The last joint of a robot wrist turns in a crossed roller bearing of 55 outside diameter, and this cover holds its outer ring and keeps grease in and weld spatter out. Taking the bearing's front face as zero, the wrist's face, 68 square, lies 0.2 behind it and has a recess of 60, 2 deep, round the bearing, with metal for threads at ±26, ±26; the outer ring measures 42 to 55 across its face. A steel flange of 50 turns inside the cover, from 1 to 15 in front, where a tool bracket wider than the flange begins, and a lip seal of 50 x 58 x 4 must run on it. The flange's rim has a drilled mark, 11 in front, that faces -x when the joint stands at zero; the cover needs a mark on that side to match. The tool can tilt the joint with 40 N m; 120 covers a year.

Three things must share one centre: bearing, seal and flange. A spigot of 59.96 in the wrist's recess sets the cover, and the seal's 58 mm seat is bored concentric with it.

The wrist's face lies 0.2 behind the bearing, so the cover bears on the ring first and clamps it. A bead of liquid gasket outside the screws seals the gap that stays between plate and wrist. The opening of 51 leaves a land 2 mm wide on the outer ring and runs 0.5 clear of the flange. The spigot is hollow, 56 inside, so it passes round the bearing.

The plate is 67 square and 8 thick: 4 for the seal, 4 for the lip under it. That leaves 7 mm to the tool bracket. Four M4 screws are sunk into the corners; 40 N m puts about 0.4 kN on each of a pair. The screws would let the cover go on four ways; the drilled mark in its edge belongs at -x, in line with the flange's at zero.

It is milled from 6061-T6 plate and painted. At this number a casting pattern wouldn't pay for so flat a piece.

The model, in CadQuery:

```python
"""Bearing cover."""

import cadquery as cq

FIT = 0.02
LEAD_IN = 0.5
CLEARANCE = {3: 3.4, 4: 4.5, 5: 5.5, 6: 6.6, 8: 9, 10: 11, 16: 18}
COUNTERBORE = {3: 6.5, 4: 8, 5: 10, 6: 11, 8: 15, 10: 18, 16: 32}


def bore(top, steps):
    """A stepped seat: (diameter, depth) from the mouth inward, each step with a lead-in."""
    profile, start = [(0, top)], 0
    for d, depth in steps:
        profile += [
            (d / 2 + LEAD_IN, top - start),
            (d / 2, top - start - LEAD_IN),
            (d / 2, top - depth),
        ]
        start = depth
    profile.append((0, top - start))
    return cq.Workplane("XZ").polyline(profile).close().revolve(360, (0, 0), (0, 1))


FLANGE_SEAL = (50, 58, 4)
WRIST_BLOCK = 68
COVER_SPIGOT_D, COVER_SPIGOT_BORE, COVER_SPIGOT_L = 60, 56, 2  # centres the cover's oil seal on the wrist's bearing
BEARING_COVER_BORE = [FLANGE_SEAL[1:], (51, 8)]

plate = (
    cq.Workplane("XY")
    .rect(WRIST_BLOCK - 1, WRIST_BLOCK - 1)
    .extrude(8)
    .edges("|Z")
    .fillet(6)
)
spigot = (
    cq.Workplane("XY")
    .circle(COVER_SPIGOT_D / 2 - FIT)
    .circle(COVER_SPIGOT_BORE / 2)
    .extrude(-COVER_SPIGOT_L)
)
cover_mark = (
    cq.Workplane("YZ", origin=((1 - WRIST_BLOCK) / 2, 0, 5))
    .circle(2 / 2)
    .extrude(1.5)
)

result = (
    plate.union(spigot)
    .cut(bore(8, BEARING_COVER_BORE))
    .copyWorkplane(cq.Workplane("XY", origin=(0, 0, 8)))
    .rarray(52, 52, 2, 2)
    .cboreHole(CLEARANCE[4], COUNTERBORE[4], 4.2, 8)
    .cut(cover_mark)
)
```
